This part ties the front ends of a crawler's two frame rails together, and takes recovery pulls, ballast and a sliding bumper. Heights are from the ground, widths from the centre plane.

The rails end against its rear face, 280 to 340 mm out and 330 to 430 mm high. A tow loop of 25 mm bar stands on its front, feet 100 mm out and 285 mm high; the pull is 8 kN straight ahead. Five ballast slabs of 28 kg hang behind it on two M20 bolts, 160 mm out and 380 mm high, and reach from 250 to 520 mm. Two 25 mm bumper plungers slide through it 255 mm out and 485 mm high, with 40 mm collars that stop against its faces. A flexible strap is held by two M6 screws 50 mm out at the same height. Expect mud and knocks. Yearly need: 60.

The tow loop decides the material. Each foot pulls 4 kN, 180 mm inside the nearest rail, so the plate sees 720 N m. Spread over its full 310 mm height at 12 mm thickness that is 97 MPa. But the loop sits near the lower edge. If only the lowest 130 mm works, the stress is 720,000/3,120 = 231 MPa, which is almost the yield point of S235. I use S355 at 12 mm, laser-cut.

The outline spans the rails' outer faces, 680 mm, and narrows below them to the ballast's foot. It runs from 250 to 560 mm high, so the slabs lie against metal over their whole height.

The plunger holes are 25.5 mm: the plate is their front bearing, and the 0.5 mm of play lets them slide when they are dirty. The ballast bolts pass 22 mm clearance holes. The two strap holes are tapped M6, since the ballast behind leaves poor access to nuts.

CAD program (build123d, mm):

```python
"""Front plate."""

from math import radians, sin, tan
from build123d import *

SIDES = (1, -1)
CLEAR = {3: 3.4, 4: 4.5, 5: 5.5, 6: 6.6, 8: 9, 10: 11, 12: 13.5, 16: 17.5, 20: 22, 24: 26}
CROSS_Z = 280
RAIL = (60, 100, 4)
RAIL_X = 310
CROSS_TUBE = (100, 100, 5)
RAIL_Z = CROSS_Z + CROSS_TUBE[1] / 2
PLATE_T = 12
FRONT_PLATE_Z = (250, 560)
FRAME_W = RAIL_X + RAIL[0] / 2
WEIGHT_BOLTS = [(160, 380), (-160, 380)]
BUMPER_AT = (1760, 485)
PLUNGER_X = 255
PLUNGER_HOLE = 25.5
BUMPER_BOLT_XS = (50, -50)


def outline(*points):
    """A face on XY through points (x, y). A third number rounds that corner; a negative one chamfers it."""
    spots, runs = [Vector(p[0], p[1]) for p in points], []
    for k, (p, spot) in enumerate(zip(points, spots)):
        size = p[2] if len(p) > 2 else 0
        a, b = (spots[k - 1] - spot).normalized(), (spots[(k + 1) % len(spots)] - spot).normalized()
        half = radians(a.get_angle(b)) / 2
        if size > 0:
            runs.append([spot + a * (size / tan(half)), spot + (a + b).normalized() * (size / sin(half) - size), spot + b * (size / tan(half))])
        else:
            runs.append([spot - a * size, spot - b * size] if size else [spot])
    edges = []
    for run, following in zip(runs, runs[1:] + runs[:1]):
        if len(run) > 1:
            edges.append(Edge.make_three_point_arc(*run) if len(run) == 3 else Edge.make_line(*run))
        if (run[-1] - following[0]).length > 1e-6:
            edges.append(Edge.make_line(run[-1], following[0]))
    face = Face(Wire(edges))
    return face if face.normal_at().Z > 0 else -face


def pierce(diameter, *points):
    """Round holes in the open sketch."""
    with Locations(*points):
        Circle(diameter / 2, mode=Mode.SUBTRACT)


low, top = FRONT_PLATE_Z
with BuildPart() as plate:
    with BuildSketch():
        add(outline((-150, low, 20), (150, low, 20), (FRAME_W, RAIL_Z - 15, 10), (FRAME_W, top, 30), (-FRAME_W, top, 30), (-FRAME_W, RAIL_Z - 15, 10)))
        pierce(6, *((x, BUMPER_AT[1]) for x in BUMPER_BOLT_XS))
        pierce(PLUNGER_HOLE, *((s * PLUNGER_X, BUMPER_AT[1]) for s in SIDES))
        pierce(CLEAR[20], *WEIGHT_BOLTS)
    extrude(amount=PLATE_T)

result = plate.part
```
